We need the piece that carries the slewing motor of a robot's turret, hung under the deck inside the hull. Datum: the turret axis, with y toward the hull wall.

The motor hangs below. Its shaft stands at (0, 108), with a 25 mm pilot and four M6 threads at ±36 in x and ±28 in y from the shaft. Four M8 screws come down from the deck through spacers at (±70, 140) and (±100, 95), and must find their thread in your part. The spacers end 10 mm below a gear of 92 mm radius on the turret axis. The hull wall is at y = 160.

A clutch limits the shaft to 64 Nm. The pinion has a pitch radius of 18 mm and its teeth are centred 20 mm above your top face, so expect 3.6 kN sideways. It is dry in there. 30 a year.

All the interfaces lie in one plane, so a flat plate does the job: 10 mm 6061-T6, laser cut, with the pilot bore finished to size so that the motor sits in it without play. It stays bare, as the hull is dry.

The thickness comes from the M8 threads. In aluminium they get 10 mm, or 1.25 diameters, and no nuts have to be held from below. The motor's M6 screws pass through 6.6 mm holes from above, into the motor.

The outline follows the spread of the screws and leaves at least 11 mm of metal outside each M8 thread. It ends at y = 155, 5 mm short of the hull wall. The post threads lie 77 and 101 mm from the shaft, so the 64 Nm reaction adds only about 200 N to the 900 N that each carries of the 3.6 kN side load. Corners are rounded to 10 mm.

CAD program (build123d, mm):

```python
"""Drive plate."""

from build123d import *

CLEAR = {3: 3.4, 4: 4.5, 5: 5.5, 6: 6.6, 8: 9, 10: 11}
TURRET_MODULE = 2
TURRET_TEETH = (90, 18)
PINION_Y = TURRET_MODULE * sum(TURRET_TEETH) / 2
DRIVE_POSTS = [(-70, 140), (70, 140), (-100, 95), (100, 95)]
DRIVE_PLATE_T = 10
DRIVE_SCREW = (36, 28)
DRIVE_PILOT = 25
BOTH = (-1, 1)


def corners(x, y, z=0, about=(0, 0)):
    return [(about[0] + i * x, about[1] + j * y, z) for i in BOTH for j in BOTH]


def outline(points, plane=Plane.XY, bevel=False):
    """A polygon. A corner's third number is its radius, or its chamfer."""
    with BuildSketch() as sketch:
        area = sum(a[0] * b[1] - a[1] * b[0] for a, b in zip(points, [*points[1:], points[0]]))
        Polygon(*[p[:2] for p in points][::1 if area > 0 else -1], align=None)
        for x, y, size in (p for p in points if len(p) == 3):
            (chamfer if bevel else fillet)(sketch.vertices().sort_by_distance((x, y, 0))[0], size)
    return plane * sketch.sketch


def holes(d, points):
    """Round holes in the open sketch."""
    with Locations(*[p[:2] for p in points]):
        Circle(d / 2, mode=Mode.SUBTRACT)


with BuildPart() as part:
    with BuildSketch():
        add(outline([(-116, 80, 10), (-50, 62, 10), (50, 62, 10), (116, 80, 10), (116, 108, 10), (82, 155, 10), (-82, 155, 10), (-116, 108, 10)]))
        holes(DRIVE_PILOT, [(0, PINION_Y)])
        holes(CLEAR[6], corners(*DRIVE_SCREW, about=(0, PINION_Y)))
        holes(8, DRIVE_POSTS)
    extrude(amount=DRIVE_PLATE_T)

result = part.part
```
